This shaft tilts a robot's claw. It takes torque from a worm wheel to the claw's case, and the claw's wires run through its middle. Distances are along the shaft from the arm's middle plane.

- Claw case: a 16 mm square socket, from 16.6 to 31, with 3.1 mm corner radii. A set screw presses on one side at 23.
- Ball bearing with a 20 mm bore, 31 to 38.
- Worm wheel with a 20 mm bore, 38 to 54, and two opposite keyways for 6 × 6 × 12 square-ended keys centred at 44.5. It must not slide outward.
- Gear cover, 59 to 61, with a 14.6 mm hole that the shaft passes.
- Six thin wires go through, sealed at the outer end.
- Shaft and wheel go in together from outside.
- Peak torque 55 N m, ±90° of slow motion, damp. 60 a year.

Assembly from outside sets the order of diameters: the square leads, then the 20 mm seat for bearing and wheel, then a 25 mm collar that keeps the wheel from moving out. A 14 mm neck passes the cover and ends at 62.

I turn it from cold-drawn 303 stainless, then mill the square and the key slots. The leading end is turned to 18.8 mm first, to round the corners of the 15.92 mm square for the socket's radii. At 19.6 mm, the eight edges where flats and round meet would foul the radii by 0.07 mm, and the shaft wouldn't go in; 18.8 mm clears them by 0.04 mm.

An 8 mm bore carries the wires. Counted as a tube inside the square, 15.9 mm over 8, the square sees 55,000/742 = 74 MPa in torsion. The key slots leave less: a tube inside their floors, 13 mm over 8, would see 55,000/370 = 149 MPa. Annealed 303 yields in shear at about 0.58 × 240 = 140 MPa. The metal beside the slots helps, but I don't count on it: the cold-drawn bar is ordered with a proof stress of at least 350 MPa, which is 200 MPa in shear.

Two keys share the torque, 2,750 N each. On 3.5 × 12 mm of slot that is 65 MPa. The slots have 12 mm of straight length between round ends, so the square keys seat fully, and 2.5 mm of wall remains under them.

The model, in CadQuery:

```python
"""Wrist shaft. Hollow for the claw's wires; z is the distance from the arm's middle plane.
Cold-drawn stainless steel 303, proof stress at least 350 MPa"""

import cadquery as cq

COVER_T = 2
FORK_FAR = 31
GEAR_CASE_T = 28
WRIST_SHAFT_D, WRIST_SQUARE, WRIST_SHAFT_Y, KEY_Y, KEY_L = 20, 16, 17, 44.5, 12
PRESS = 0.01

end = FORK_FAR + GEAR_CASE_T + COVER_T + 1
edge = 0.5
bore_r = 8 / 2
# The first step rounds the square's corners, to clear the socket's 3.1 radii
corner_r = (WRIST_SHAFT_D - 1.2) / 2
seat_r = (WRIST_SHAFT_D + PRESS) / 2
lead_in_r = WRIST_SQUARE / 2 - 1

# Half section of the turned piece, with lead-in chamfers at both ends
part = (
    cq.Workplane("XZ")
    .polyline([
        (bore_r + edge, WRIST_SHAFT_Y),
        (lead_in_r, WRIST_SHAFT_Y),
        (corner_r, WRIST_SHAFT_Y + corner_r - lead_in_r),
        (corner_r, FORK_FAR),
        (seat_r, FORK_FAR),
        (seat_r, 54),
        (25 / 2, 54),
        (25 / 2, 57),
        (14 / 2, 57),
        (14 / 2, end - edge),
        (14 / 2 - edge, end),
        (bore_r + edge, end),
        (bore_r, end - edge),
        (bore_r, WRIST_SHAFT_Y + edge),
    ])
    .close()
    .revolve(360, (0, 0), (0, 1))
)

# What is milled off the round end to leave a square
flats = (
    cq.Workplane("XY", origin=(0, 0, WRIST_SHAFT_Y))
    .rect(WRIST_SHAFT_D + 2, WRIST_SHAFT_D + 2)
    .rect(WRIST_SQUARE - 0.08, WRIST_SQUARE - 0.08)
    .extrude(FORK_FAR - WRIST_SHAFT_Y)
)
part = part.cut(flats)

for s in (-1, 1):  # DIN 6885 keys 6 x 6
    keyway = (
        cq.Workplane("YZ", origin=(s * (WRIST_SHAFT_D / 2 - 3.5), 0, KEY_Y))
        .slot2D(KEY_L + 6, 6, 90)
        .extrude(s * 3.6)
    )
    part = part.cut(keyway)

result = part
```
